The cap closes the top of an outrunner's spinning bell and joins its magnet ring to the shaft. It turns at up to 88,800 rpm and passes 8.6 mN m. Heights are from the motor's mounting face.

- Shaft: a collar 2.02 mm across, from 7.3 to 10.3; above it the shaft is 1.5 mm.
- Steel ring: bore 13.2, outside 14.2, top edge at 7.7.
- Twelve magnets stand inside the ring, 0.9 mm thick, each 25 degrees wide, with their tops at 6.6. They have to be spaced evenly.
- Beneath: a stator 11 mm across up to 6.6, and coils up to 7.4 within a radius of 5. They need cooling air.
- A propeller hub rests on top at 10.3.

Make it light and true-running. Yearly need: 20,000.

At 88,800 rpm any runout shakes the whole aircraft, so the shaft bore, the ring's spigot and the crown are turned in one chucking. 7075-T6 keeps the cap light and holds a press fit.

The bore is 2.00 mm on the 2.02 mm collar, over a length of 2 mm. The spigot is 13.26 mm, a 0.06 mm press in the ring, whose top edge meets a shoulder at 7.7. Both presses are heavy for their size and must be tested.

The cap rises as a cone from the 14.2 mm rim to a 7 mm crown under the propeller. Its floor is at 8.3, which leaves 0.9 mm over the tallest coils. Five windows are milled through the cone, for air and to save mass; the spokes between them are 1.3 mm wide.

Below the spigot stand twelve teeth, 0.8 mm long and 4.6 degrees wide. They fill the 5 degree gaps between magnets with 0.2 degrees of play on each side, so the comb spaces the magnets while they are glued.

The part in FreeCAD (millimetres):

```python
"""Bell cap."""

import FreeCAD as App
import Part
from FreeCAD import Vector

MOTOR_H = 10.3
BREAK = 0.15
STATOR_H = 3
STATOR_Z = 3.6
MAGNETS = 12
MAGNET_SPAN = 25
RING_D = 14.2
RING_BORE = 13.2
RING_TOP = 7.7
SPIGOT_Z, CAP_BORE, CAP_FLOOR_D, CAP_FLOOR_Z = STATOR_Z + STATOR_H, 12, 9, 8.3
CAP_RIM_Z, CAP_TOP_D = 8.1, 7
COMB_H, COMB_D, COMB_PLAY = 0.8, RING_BORE - 0.2, 0.2  # the cap's teeth space the magnets, with this many degrees of play a side
SPOKES, SPOKE_W, WINDOW_RADII, WINDOW_ROUND = 5, 1.3, (3.8, 5.9), 0.8
COLLAR_D = 2
RING_PRESS = 0.06

ORIGIN, Z_AXIS = Vector(0, 0, 0), Vector(0, 0, 1)


def half_section(points):
    """A turned piece's outline (radius, height), to be revolved about z."""
    corners = [Vector(r, 0, z) for r, z in points]
    return Part.Face(Part.makePolygon(corners + corners[:1]))


def bell_windows():
    ring = Part.makeCylinder(WINDOW_RADII[1], MOTOR_H).cut(Part.makeCylinder(WINDOW_RADII[0], MOTOR_H))
    spoke = Part.makeBox(WINDOW_RADII[1], SPOKE_W, MOTOR_H, Vector(WINDOW_RADII[1] / 2, -SPOKE_W / 2, 0))
    windows = ring.cut([spoke.rotated(ORIGIN, Z_AXIS, i * 360 / SPOKES) for i in range(SPOKES)])
    # the upright edges are the only ones as long as the motor is high
    return [w.makeFillet(WINDOW_ROUND, [e for e in w.Edges if abs(e.Length - MOTOR_H) < 1e-4])
            for w in windows.Solids]


spigot, bore = (RING_BORE + RING_PRESS) / 2, COLLAR_D / 2
tooth = half_section([
    (CAP_BORE / 2, SPIGOT_Z - COMB_H), (COMB_D / 2, SPIGOT_Z - COMB_H), (COMB_D / 2, SPIGOT_Z), (CAP_BORE / 2, SPIGOT_Z),
]).revolve(ORIGIN, Z_AXIS, 360 / MAGNETS - MAGNET_SPAN - 2 * COMB_PLAY)
cap = half_section([
    (CAP_BORE / 2, SPIGOT_Z), (COMB_D / 2, SPIGOT_Z), (spigot, SPIGOT_Z + BREAK), (spigot, RING_TOP), (RING_D / 2, RING_TOP),
    (RING_D / 2, CAP_RIM_Z), (CAP_TOP_D / 2, MOTOR_H), (bore, MOTOR_H), (bore, CAP_FLOOR_Z + BREAK), (bore + BREAK, CAP_FLOOR_Z),
    (CAP_FLOOR_D / 2, CAP_FLOOR_Z), (CAP_BORE / 2, RING_TOP),
]).revolve(ORIGIN, Z_AXIS, 360)
cap = cap.cut(bell_windows())
teeth = [tooth.rotated(ORIGIN, Z_AXIS, MAGNET_SPAN + COMB_PLAY + i * 360 / MAGNETS) for i in range(MAGNETS)]
cap = cap.fuse(teeth).removeSplitter()

result = cap
Part.show(result)
```
